- Closes a drone's plug-in battery. Datum: centre of the case's mouth; z up, y along the case.
- Case: 109 x 144 mm outside. A nut flange at the middle of each short side reaches y = ±72.7 at z = -6 and takes a handle pivot with a 5 mm shoulder.
- Handle: arms' inner faces at y = ±75.6, with a 0.6 mm spring washer inside each. Folded, its grip passes x = 65.5.
- Circuit board: 100 x 126 mm, top face at z = -6, held from below by 2.2 mm tapping screws at x = ±36, y = ±42.
- A 14 mm key at (16, -37), with five lamps 18 mm from it, on its -y side at 30 degree steps. Key and light pegs stand on a 1 mm thick, 44 mm wide mat, which has a 5.6 mm notch round the board's fixing at (36, -42), is bonded under the roof by its rim and shuts their holes against rain. A membrane vent at (-7, 65).
- Lithium cells inside, rain outside.
- 400 a year.

Cells inside call for a flame-safe plastic, and 400 a year with bosses and many holes justify a mould: PC-ABS V0, gated in the rim.

The top is a cap of 114 x 150 mm with 2 mm walls. It reaches 11 mm down over the case, so rain runs off outside the joint. It clears the case by 0.5 mm at the long sides and 1 mm at the ends, where the nut flanges stand proud. The handle's pivots pass through 5.2 mm holes in the end walls and so hold the top on; it needs no screws of its own. These two holes are drilled afterwards, so the mould has no side cores.

Four tapered bosses, 6 mm long with 1.7 mm holes, carry the board at its height. The roof has a 14.4 mm hole for the key, and 3.2 mm holes for lamps and vent. Walls have 0.5 degrees of draft.

The model, in FreeCAD:

```python
"""Battery top. The case's mouth, z = 0 in the brief, lies at z = 22 here."""

import math
import FreeCAD as App
import Part
from FreeCAD import Vector

CASE_R = 8
CASE_WALL = 2
DRAFT = 0.5
CASE_TOP = 22
TOP_W, TOP_L, TOP_Z, TOP_H = 114, 150, 11, 13
PIVOT_Z = 16
PIVOT_D = 5
PIVOT_HOLE = PIVOT_D + 0.2
BUTTON_AT, BUTTON_D, GAUGE_R, GAUGE_ANGLES = (16, -37), 14, 18, (210, 240, 270, 300, 330)
GAUGE_LAMPS = [(BUTTON_AT[0] + GAUGE_R * math.cos(math.radians(a)), BUTTON_AT[1] + GAUGE_R * math.sin(math.radians(a))) for a in GAUGE_ANGLES]
GAUGE_HOLE = 3.2
PACK_BOARD_HOLES = (72, 84)
PACK_BOARD_TOP = 16
PACK_VENT_AT = (-7, 65)
CORNERS = [(1, -1), (1, 1), (-1, 1), (-1, -1)]
Y = Vector(0, 1, 0)
Z = Vector(0, 0, 1)


def peg(d, start, along, length):
    return Part.makeCylinder(d / 2, length, Vector(*start), along)


def grid(size):
    return [(sx * size[0] / 2, sy * size[1] / 2) for sx, sy in CORNERS]


def rounded(w, h, r, z):
    arcs = []
    for i, (x, y) in enumerate(grid((w - 2 * r, h - 2 * r))):
        arcs.append(Part.makeCircle(r, Vector(x, y, z), Z, 90 * i - 90, 90 * i))
    edges = []
    for i, arc in enumerate(arcs):
        following = arcs[(i + 1) % 4]
        edges.append(arc)
        edges.append(Part.makeLine(arc.valueAt(arc.LastParameter), following.valueAt(following.FirstParameter)))
    return Part.Wire(edges)


def drafted(w, h, r, z, height, top_fillet):
    """A rounded block that narrows upwards by DRAFT, with its top edge filleted."""
    inset = height * math.tan(math.radians(DRAFT))
    block = Part.makeLoft([
        rounded(w, h, r, z),
        rounded(w - 2 * inset, h - 2 * inset, r - inset, z + height),
    ], True, True)
    return block.makeFillet(top_fillet, [e for e in block.Edges if e.CenterOfMass.z > z + height - 0.01])


def top_outside():
    return drafted(TOP_W, TOP_L, CASE_R + 2, TOP_Z, TOP_H, 2)


def top_room():
    """All that the core forms: the hollow with its four bosses, and the holes for button, lamps and vent."""
    room = drafted(TOP_W - 2 * CASE_WALL, TOP_L - 2 * CASE_WALL, CASE_R, TOP_Z, CASE_TOP - TOP_Z, 0.5)
    bosses = []
    pegs = []
    for x, y in grid(PACK_BOARD_HOLES):
        at = Vector(x, y, PACK_BOARD_TOP)
        bosses.append(Part.makeCone(2.4, 2.5, CASE_TOP - PACK_BOARD_TOP, at))
        pegs.append(Part.makeCylinder(0.85, CASE_TOP - PACK_BOARD_TOP, at))
    for d, points in ((BUTTON_D + 0.4, [BUTTON_AT]), (GAUGE_HOLE, [*GAUGE_LAMPS, PACK_VENT_AT])):
        for x, y in points:
            pegs.append(peg(d, (x, y, CASE_TOP), Z, CASE_WALL))
    return room.cut(bosses).multiFuse(pegs).removeSplitter()


top = top_outside().cut(top_room())
top = top.cut(peg(PIVOT_HOLE, (0, TOP_L / 2, PIVOT_Z), -Y, TOP_L))

result = top.removeSplitter()
Part.show(result)
```
